This plate is the floor of a 5.7 kg quadcopter's centre frame. Datum: craft centre, x toward the battery door, y to the rear, mm.

- Arm blocks on the four 45° diagonals: each has four M3 screws at radii 138.5 and 149.5 and two 3 mm dowels at radius 144, all 14.2 to either side. A hard landing puts 700 N along a diagonal.
- M3 points: shell posts (±120.1, ±45); tray posts (±71, ±96), (±50, −10); power board, 45 square; speed controllers, which need cooling air, radius 82 on the diagonals, 18 to either side; radios, radii 62 and 114 along +y, −x and −y; battery socket (104, ±18).
- Passing through: socket body 26 x 13 at (104, 0), long side along y; 6.35 antenna studs at (−24, 112), (−112, −24), (24, −112).
- Shell inside: 251 x 266, twelve-sided, with corners at (±125.5, ±98), (±97, ±126.5) and (±65.5, ±133), rounded to 10.

100 a year.

The main load runs along the diagonals, so I draw two crossed beams, 46 mm wide, inside an 8 mm rim, and open windows between them. A pad in the middle carries the power board; spokes and tongues reach the radios, antennas and battery socket.

Under each speed controller an 18 x 70 mm slot lets air at its case. Beside the slot and the controller's screw holes, 10.6 mm of metal is left on each side. At 2 mm thick that is 42 mm², and 700 N gives 17 MPa. 7075 has ample strength for this.

The outline and holes are cut by laser, which needs no tool for 100 plates. A laser hole is not good enough for locating the arms, so the eight dowel holes are reamed in a jig to 3.05 mm, a sliding fit. Screw holes are 3.4 mm. The plate is brushed and anodised.

CAD program (CadQuery, mm):

```python
"""Lower plate."""

import math
import cadquery as cq

ARM_ANGLES = (225, 315, 45, 135)  # the two front arms, then the two rear ones
CLEAR = {2: 2.4, 2.5: 2.9, 3: 3.4, 4: 4.5, 6: 6.6}  # clearance holes
DOWEL_D = 3
DOWEL_PLAY = 0.05
PLATE = 2
PLAN = [(127.5, 99), (98, 128.5), (66, 135)]  # corners of one quarter; the rear half mirrors the front
PLAN_R = 12
PLATE_INSET, PLATE_RIM, WINDOW_R = 3, 8, 4
BEAM_W, SPOKE_W = 46, 12
LOWER_PAD = 112
COOLING_SLOT = (90, 70, 18)
COVER_POST_D = 10
COVER_POSTS = [(x, y) for x in (-120.1, 120.1) for y in (-45, 45)]
TRAY_POSTS = [(s * x, y) for s in (-1, 1) for x, y in ((71, -96), (50, -10), (71, 96))]
BAY_TURN = 90  # boards, radios and battery socket are laid out in a frame that is turned so far; its -y faces the door
PDB_HOLES = 45
ESC_R = 82
ESC_EAR = 18
RADIO_R = 88
RADIO_EAR = 26
RADIO_ANGLES = [BAY_TURN + a for a in (0, 90, 180)]  # telemetry, control receiver, video
ANTENNA_AT = (112, 24)
ANTENNA_D = 8
ANTENNA_STUD = 6.35
MAIN_PLUG, MAIN_PLUG_Y, MAIN_PLUG_EAR = (26, 13), -104, 18  # the battery's connector
BLOCK_OUT = 165
BLOCK_BOLTS, BLOCK_DOWELS = ([(r, y) for r in radii for y in (-14.2, 14.2)] for radii in ((138.5, 149.5), (144,)))  # into each plate


def polar(r, angle):
    return r * math.cos(math.radians(angle)), r * math.sin(math.radians(angle))


def turned_by(point, angle):
    (cos, sin), (x, y) = polar(1, angle), point
    return x * cos - y * sin, x * sin + y * cos


def corners(x):
    return [(i * x / 2, j * x / 2) for i in (-1, 1) for j in (-1, 1)]


def plan(inset):
    """The twelve-sided outline of the fuselage."""
    half = PLAN + [(-x, y) for x, y in PLAN[::-1]]
    outline = (
        cq.Workplane("XY")
        .polyline(half + [(-x, -y) for x, y in half])
        .close()
        .offset2D(-inset, "intersection")
        .val()
    )
    return cq.Sketch().face(outline).vertices().fillet(max(PLAN_R - inset, 3)).reset()


BOLT_POINTS, DOWEL_POINTS = ([turned_by(p, a) for a in ARM_ANGLES for p in points] for points in (BLOCK_BOLTS, BLOCK_DOWELS))
ESC_POINTS = [turned_by((ESC_R, y), a) for a in ARM_ANGLES for y in (-ESC_EAR, ESC_EAR)]
RADIO_POINTS = [polar(RADIO_R + x, a) for a in RADIO_ANGLES for x in (-RADIO_EAR, RADIO_EAR)]
MAIN_PLUG_POINTS = [turned_by((x, MAIN_PLUG_Y), BAY_TURN) for x in (-MAIN_PLUG_EAR, MAIN_PLUG_EAR)]
ANTENNA_POINTS = [turned_by(ANTENNA_AT, a) for a in RADIO_ANGLES]


def is_sharp(edge):
    """Whether a window's upright edge is clear of the outline's corners, which are round already."""
    at = edge.Center()
    return all(math.hypot(abs(at.x) - x, abs(at.y) - y) > 15 for x, y in PLAN[2:])


def centre_plate(pad, spokes, slot, holes, islands=()):
    """Two crossed beams in a rim, with a pad in the middle and spokes for what the plate carries."""
    span = 2 * BLOCK_OUT
    openings = plan(PLATE_INSET + PLATE_RIM).rect(pad, pad, mode="s")
    for angle in ARM_ANGLES[:2]:
        openings.rect(span, BEAM_W, angle, mode="s")
    for angle in spokes:
        openings.push([polar(span / 4, angle)]).rect(span / 2, SPOKE_W, angle, mode="s")
    openings.push(COVER_POSTS).rect(COVER_POST_D + 8, COVER_POST_D + 2, mode="s")
    for angle, (x, y), width in islands:  # tongues that reach in from the rim
        openings.push([turned_by((x + span / 8, y), angle)]).rect(span / 4, width, angle, mode="s")
    openings.reset().clean()

    windows = cq.Workplane("XY").placeSketch(openings).extrude(PLATE).edges("|Z").filter(is_sharp).fillet(1.5)
    slots = (
        cq.Workplane("XY")
        .polarArray(slot[0], ARM_ANGLES[2], 360, 4)
        .rect(*slot[1:])
        .extrude(PLATE)
        .edges("|Z")
        .fillet(WINDOW_R)
    )
    middle = cq.Workplane("XY").rect(pad / 2.4, 30).extrude(PLATE).edges("|Z").fillet(WINDOW_R)
    return (
        cq.Workplane("XY")
        .placeSketch(plan(PLATE_INSET))
        .extrude(PLATE)
        .cut(windows)
        .cut(slots)
        .cut(middle)
        .pushPoints(BOLT_POINTS + COVER_POSTS + holes)
        .circle(CLEAR[3] / 2)
        .cutBlind(PLATE)
        .pushPoints(DOWEL_POINTS)
        .circle((DOWEL_D + DOWEL_PLAY) / 2)
        .cutBlind(PLATE)
    )


holes = TRAY_POSTS + ESC_POINTS + RADIO_POINTS + MAIN_PLUG_POINTS + corners(PDB_HOLES)
door = BAY_TURN - 90
islands = [(door, (-MAIN_PLUG_Y - MAIN_PLUG[1], 0), 2 * MAIN_PLUG_EAR + 10)] + [(a, (ANTENNA_AT[0] - ANTENNA_D, ANTENNA_AT[1]), 14) for a in RADIO_ANGLES]
main_plug = (
    cq.Workplane("XY")
    .center(0, MAIN_PLUG_Y)
    .rect(MAIN_PLUG[0] + 0.6, MAIN_PLUG[1] + 0.6)
    .extrude(PLATE)
    .edges("|Z")
    .fillet(1.5)
    .rotate((0, 0, 0), (0, 0, 1), BAY_TURN)
)
plate = (
    centre_plate(LOWER_PAD, (*RADIO_ANGLES, door), COOLING_SLOT, holes, islands)
    .cut(main_plug)
    .pushPoints(ANTENNA_POINTS)
    .circle((ANTENNA_STUD + 0.25) / 2)
    .cutBlind(PLATE)
)

result = plate
```
